Soft lithium-polymer cells ride on the outside of a powered leg, and this part must keep a stair edge or a kneeling 115 kg wearer from crushing them. From the pack's centre (x along it, mm), the cells fill 132 × 51 × 40, and a protection board, 9 × 32 × 34, stands on the +x end with its middle at y = −9; its leads must come out. The tray below offers a flat flange 1 mm under the cells, a lip 1.3 mm outside them that rises 6.5 from the flange, and M3 screws at (−48, −32), (−6, −32), (40, 32) and (−5, 32). The cells may swell by 1 mm and must be able to vent. Five hoods a year.

A knock has to reach the tray without passing through the cells. The hood is therefore a stiff box that stands on the flange and leaves 1.5 mm round and above the cells. Beyond the end of the protection board an 8 mm nose would leave only 0.5 mm, so a hard knock on it could still reach the board and, through it, the cells. The nose is therefore 9 mm, which leaves 1.5 mm there too, and the tray's designer is asked to extend the flange by 1 mm at that end to carry it. Foam pads of 2 mm, squeezed into that gap, steady the cells and still yield as they swell.

Powder-printed PA12 suits five a year and makes the ribs, nose and slots without tooling. Side walls are 1.8 mm. The roof is 10 mm at its six ribs and about 9.3 mm between them, which stiffens it a little along the pack.

A 9 mm nose encloses the protection board, with a 9 × 32 mm slot above it for the leads. Three slots, 2.6 mm wide, vent the opposite end. The tray's lip centres the hood with 0.2 mm of play, and four ears, 2.5 mm thick, take the screws. The roof owes its thickness to the load across the pack, where it spans 54 mm and its ribs do not help. A stair edge along its middle, under the wearer's 1130 N, bends it with 1130 × 54 / 4 = 15,300 N mm. Over 135 mm of length, a 3 mm roof, 2.3 between its ribs, would see about 130 MPa, or 64 if the side walls held its edges rigidly; printed PA12 breaks near 48. An 8 mm roof would be strong enough but sag by about 0.5 mm, which is all that cells swollen by 1 mm leave of the gap. At 10 mm, 9.3 between the ribs, the stress is 8 MPa and the sag about 0.25 mm, inside that 0.5 mm. Its top lies 7 mm further out than a 3 mm roof's would, so the wiring's designer is asked to lift the fuse holder and the cables that lie on it or cross it by as much, with longer leads to match, and to allow 14 mm more strap round the hood. Strength under the stair edge is still to be proved by test.

The model, in CadQuery, has the 9 mm nose and the 10 mm roof:

```python
"""Battery hood. Shuts the cells in and leads knocks to the tray. The leads leave by a slot over the protection board, and gas by the -x end.

x and y run from the pack's centre. The tray's flange lies at z = -15.5, and the cells stand from z = -14.5 to 25.5.
"""

import math
import cadquery as cq

LEAD = 0.4
CLEAR = {2: 2.2, 2.5: 2.9, 3: 3.4, 4: 4.5, 6: 6.6}
FACE = -18
VENT = (28, 2.6)
CELLS = 6
CELL = (132, 8.5, 40)
CELL_ROUND, GUARD, GUARD_AT = 3, (9, 32, 34), (66, -9)
TRAY_FLOOR = 3.5
TRAY_EAR = 2.5
HOOD_GAP, HOOD_WALL, HOOD_ROOF, HOOD_RIB, HOOD_ROOT, HOOD_NOSE, HOOD_VENTS = 1.5, 1.8, 10, 11, 0.5, 9, 3  # the roof bears 1130 N on a stair edge, over a span of 54
TRAY_SCREWS = [(-48, -32), (-6, -32), (40, 32), (-5, 32)]

PACK_HALF, PACK_BASE = CELLS * CELL[1] / 2, FACE + TRAY_FLOOR
PACK_TOP = PACK_BASE + CELL[2]
HOOD_HALF, HOOD_BASE, HOOD_CEILING = PACK_HALF + HOOD_GAP + HOOD_WALL, FACE + TRAY_EAR, PACK_TOP + HOOD_GAP
HOOD_TOP, PACK_MIDDLE = HOOD_CEILING + HOOD_ROOF, (PACK_BASE + PACK_TOP) / 2


def hood_plan(grow=0.0):
    """The room for the cells, with a nose for the protection board."""
    x, y = CELL[0] / 2 - CELL_ROUND, PACK_HALF - CELL_ROUND
    corners = [(-x, -y), (x + HOOD_NOSE, -y), (x + HOOD_NOSE, 2 * GUARD_AT[1] + y), (x, y), (-x, y)]
    return (
        cq.Workplane("XY", origin=(0, 0, HOOD_BASE))
        .polyline(corners)
        .close()
        .offset2D(CELL_ROUND + HOOD_GAP + grow, "arc")
    )


def tray_ear(x, y, base):
    """An ear round a screw, widening towards the pack."""
    lean = (6 - 4) / (y / 2)
    across = math.sqrt(1 - lean**2)
    return (
        cq.Workplane("XY", origin=(0, 0, base))
        .moveTo(x - 6 * across, y / 2 + 6 * lean)
        .lineTo(x - 4 * across, y + 4 * lean)
        .threePointArc((x, y + math.copysign(4, y)), (x + 4 * across, y + 4 * lean))
        .lineTo(x + 6 * across, y / 2 + 6 * lean)
        .close()
        .extrude(TRAY_EAR)
    )


hood = hood_plan(HOOD_WALL).extrude(HOOD_TOP - HOOD_BASE).faces(">Z").edges().fillet(CELL_ROUND)

# ribs along the roof
rib = (
    cq.Workplane("XY", origin=(0, 0, HOOD_TOP - CELL[2]))
    .box(2 * CELL[0], HOOD_RIB, 2 * CELL[2])
    .edges("|X")
    .fillet(CELL_ROUND)
)
pitch = (2 * HOOD_HALF - HOOD_RIB) / (CELLS - 1)
ribs = cq.Workplane("XY")
for k in range(CELLS):
    ribs = ribs.union(rib.translate((0, (k - (CELLS - 1) / 2) * pitch, 0)))
ribs = ribs.edges("|X").edges(">>Z[-2]").fillet(HOOD_ROOT)
hood = hood.intersect(ribs)

for x, y in TRAY_SCREWS:
    hood = hood.union(tray_ear(x, y, HOOD_BASE))

# room for the cells, with a lead at its mouth
inside = hood_plan().extrude(HOOD_CEILING - HOOD_BASE).faces(">Z").edges().fillet(CELL_ROUND)
hood = hood.cut(inside)
mouth = hood.faces("<Z").val().innerWires()[0]
hood = hood.newObject(mouth.Edges()).chamfer(LEAD)

# slot for the leads
slot = (
    cq.Workplane("XY", origin=(GUARD_AT[0] + GUARD[0] / 2, GUARD_AT[1], PACK_MIDDLE))
    .rect(*GUARD[:2])
    .extrude(HOOD_TOP - PACK_MIDDLE)
    .edges("|Z")
    .fillet(CELL_ROUND)
)
hood = hood.cut(slot)

# vents in the -x end
vents = (
    cq.Workplane("YZ", origin=(0, 0, PACK_MIDDLE))
    .rarray(CELL[1], 1, HOOD_VENTS, 1)
    .slot2D(*VENT, 90)
    .extrude(-CELL[0])
)
hood = hood.cut(vents)

screws = (
    cq.Workplane("XY", origin=(0, 0, FACE))
    .pushPoints(TRAY_SCREWS)
    .circle(CLEAR[3] / 2)
    .extrude(PACK_TOP - FACE)
)
hood = hood.cut(screws)

result = hood
```
